An adapter is wanted between a robot's tool flange and a collision sensor. Datum: the flange face, on the tool's axis.

The flange is ISO 9409-1-31.5-4-M5: a 20 mm recess 6 deep, four M5 threads on a 31.5 mm circle at 45°, and a 5 mm pin on the same circle at 0°, which stands out 13 mm. The threads are 10 mm long.

The sensor is eight-sided, 64 mm across flats, with a flat back. Four M4 screws come through it from the front, on a 58 mm circle, the first at 22.5°. They reach 8 mm beyond its back. The sensor covers the whole middle, so the M5 screws go in first.

The joint carries 5 kg, tool included, and up to 29 N m of bending. Every gram counts against the payload, and every millimetre of length adds to the wrist's load. 800 a year.

Everything here is round and shares one axis, so the disc is turned from 6061 bar, and its holes are made on the mill.

A spigot 5 mm high centres it in the flange's 20 mm recess and stops 1 mm short of the floor, so the faces meet. The 5 mm pin sets the angle. Its reamed hole runs right through the disc, and the pin ends 3 mm below the sensor.

The M5 heads have to vanish under the sensor. The disc is 16 mm thick, with counterbores 8 mm deep. That hides a 5 mm head and leaves 8 mm to clamp, so a 16 mm screw gets 8 mm of thread in the flange. The same thickness gives the sensor's M4 screws blind threads 9.5 mm deep.

At 76 mm across, there are 7 mm of metal outside the M4 threads, and the disc covers the sensor's corners, which are 69 mm apart. An 8 mm hole runs through the middle.

CAD program (CadQuery, mm):

```python
"""Tool disc."""

import math
import cadquery as cq

LEAD_IN = 0.5
SLIP = 0.03
PITCH = {4: 0.7}
CLEAR = {5: 5.5}

FLANGE_RECESS = (20, 6)
FLANGE_PCD = 31.5
FLANGE_PIN = (5, 7)


def pilot_depth(screw):
    """How far the tap drill goes on below a blind thread."""
    return math.ceil(4 * PITCH[screw]) / 2 + 0.5


DISC_D, DISC_THICK, DISC_SCREW_SEAT = 76, 16, 8
_pilot = (FLANGE_RECESS[0] - SLIP) / 2
pin_hole = FLANGE_PIN[0] + SLIP

outside = [
    (_pilot - LEAD_IN, -5),
    (_pilot, LEAD_IN - 5),
    (_pilot, 0),
    (DISC_D / 2 - 1, 0),
    (DISC_D / 2, 1),
    (DISC_D / 2, DISC_THICK - 1),
    (DISC_D / 2 - 1, DISC_THICK),
]
inside = [(4.5, -5), (4, -4.5), (4, DISC_THICK - 0.5), (4.5, DISC_THICK)]

part = (
    cq.Workplane("XZ")
    .polyline(outside + inside[::-1])
    .close()
    .revolve(360, (0, 0), (0, 1))
)

# screw seats and screw holes
part = (
    part.faces(">Z")
    .workplane()
    .polarArray(FLANGE_PCD / 2, 45, 360, 4)
    .cboreHole(CLEAR[5], 9.5, DISC_THICK - DISC_SCREW_SEAT)
)

# pin hole
part = (
    part.faces(">Z")
    .workplane()
    .pushPoints([(FLANGE_PCD / 2, 0)])
    .cskHole(pin_hole, pin_hole + 2 * LEAD_IN, 90)
)

# sensor screws
part = (
    part.faces(">Z")
    .workplane()
    .polarArray(58 / 2, 22.5, 360, 4)
    .cboreHole(4 - PITCH[4], 4, 9.5, depth=9.5 + pilot_depth(4))
)

result = part
```
